The combustion chamber of our gas abatement unit is a level 316L pipe, 114.3 mm outside, with a tall riser on it. This foot is its one fixed point: it stops the pipe sliding, and stops a knock on the riser or its inlets, up to 567 mm above the pipe's axis, from rolling it. The other support lets the pipe slide, so that its 1.9 mm of growth at 200 °C goes towards the outlet.

The pipe's axis lies 100.5 mm above the cabinet's sheet floor. Under the floor are M6 threads, 30 mm to each side of the axis. They sit in a 25 mm square steel tube that crosses under the pipe and carries the floor there; its top is flat for 18 mm. Heat shields leave 149 mm of width between them.

Take the unit's whole weight limit, 100 kg or 981 N, as the load. The foot is on the pipe when the chamber is lowered in, and never has to come off it. We make 100 a year.

Being fixed to the pipe for good suggests a weld, so the foot is 316L like the pipe and is passivated with it. I cut its parts by laser: a flat base of 10 mm plate, 60 mm along the pipe, and two webs of 4 mm sheet, 20 mm to each side of the bolts. The webs are welded to the base and to the pipe from outside, where the torch has room.

Each web's upper edge is a hollow of the pipe's own diameter. It ends 25 mm below the axis, so the foot goes on from below, and each weld follows 128 mm of the pipe's curve. That holds the pipe to the foot against both sliding and rolling.

The foot is 140 mm wide, for a broad stance within the 149 mm between the shields. Two 6.6 mm holes take the M6 bolts, 20 mm from each web's face, which leaves room for a spanner.

Each web's middle is 22 mm from the bolts, and so 13 mm outside the flat of the tube. Even with the full load straight down on one web, the base sees 981 × 13 / (140 × 10² / 6) = 5.5 MPa, which is little for this steel. Along the pipe, the same load meets the welds 55 mm up on average, which is 45 mm over the base. The webs share it, and each sees at most 981 × 45 / 2 / (140 × 4² / 6) = 59 MPa, well under the 170 MPa at which 316L may yield.

A knock of 981 N at the top of the riser is the hardest load. It brings 981 × 667.5 = 655 N·m to the floor, which is too much for a plain L folded from 4 mm sheet, with a single web. At best the L would rock on its very side edge, 100 and 40 mm from the bolts, and its web would lift with 5.6 + 2.3 = 7.9 kN. At the bolt heads, 17 mm from the web's middle, its base would see 7900 × 17 / 373 = 360 MPa, twice what it may take. The far bolt would be levered to 5.6 × 31 / 9 = 19 kN, where an M6 of class 8.8 is good for 11.6 kN.

That is why the base is 10 mm thick and has a web on each side of the bolts. The webs stand 13 mm outside the flat of the tube, so the pressed side gives a little, and I take the foot to rock 20 mm in from its edge. The bolts then pull with 655 × 80 / (80² + 20²) = 7.7 kN and 1.9 kN, which an M6 bears. Midway between the webs, the far bolt's half of the base sees 7700 × 40 / 4 / ((70 − 6.6) × 10² / 6) = 73 MPa. On the other side, the 40 mm that are pressed down see 9600 × 13 / 2 / (40 × 10² / 6) = 94 MPa.

Through this base the bolts must be 25 mm long, which I ask of the cabinet's designer. They drop in through the 17 mm between pipe and shield, and the spanner comes from the sides, under the shields, which stand 22 mm off the floor there. The ignition transformer beside the foot has to go in after them, and I ask for that too.

The model, in FreeCAD:

```python
"""Chamber foot. The chamber's fixed point: it keeps the riser from turning the pipe, and the pipe from sliding."""

import FreeCAD as App
import Part
from FreeCAD import Vector

CLEAR = {4: 4.5, 5: 5.5, 6: 6.6, 8: 9}
TUBE = 25
SADDLE_BOLT_Y = 30
PLATE = 2
PAN_T = 2.5
FLOOR_UNDER = PAN_T + TUBE
FLOOR_Z = FLOOR_UNDER + PLATE
PIPE_D = 114.3
PIPE_Z = 130
FOOT_WIDE = 140
FOOT_LONG = 60
FOOT_BASE = 10  # thick enough for a knock at the riser's top
FOOT_T = 4
FOOT_BELOW = 25
FOOT_SHOULDER = 13
SADDLE_WEB = 22
X = Vector(1, 0, 0)

axis, low = PIPE_Z - FLOOR_Z, FOOT_T / 2
top = axis - FOOT_BELOW
y = -FOOT_WIDE / 2
half = [  # of the section: the base's end, then the web that stands on it
    (FOOT_LONG / 2, 0),
    (FOOT_LONG / 2, FOOT_BASE),
    (SADDLE_WEB + low, FOOT_BASE),
    (SADDLE_WEB + low, top),
    (SADDLE_WEB - low, top),
    (SADDLE_WEB - low, FOOT_BASE),
]
corners = [Vector(x, y, z) for x, z in half] + [Vector(-x, y, z) for x, z in reversed(half)]
section = Part.makePolygon([*corners, corners[0]])
foot = Part.Face(section).extrude(Vector(0, FOOT_WIDE, 0))

shoulders = [
    e for e in foot.Edges
    if abs(e.CenterOfMass.z - top) < 1e-3 and abs(abs(e.CenterOfMass.y) - FOOT_WIDE / 2) < 1e-3
]
foot = foot.makeChamfer(FOOT_SHOULDER, shoulders)
foot = foot.cut(Part.makeCylinder(PIPE_D / 2, FOOT_LONG, Vector(-FOOT_LONG / 2, 0, axis), X))
for side in (-1, 1):
    foot = foot.cut(Part.makeCylinder(CLEAR[6] / 2, FOOT_BASE, Vector(0, side * SADDLE_BOLT_Y, 0)))

result = foot
Part.show(result)
```
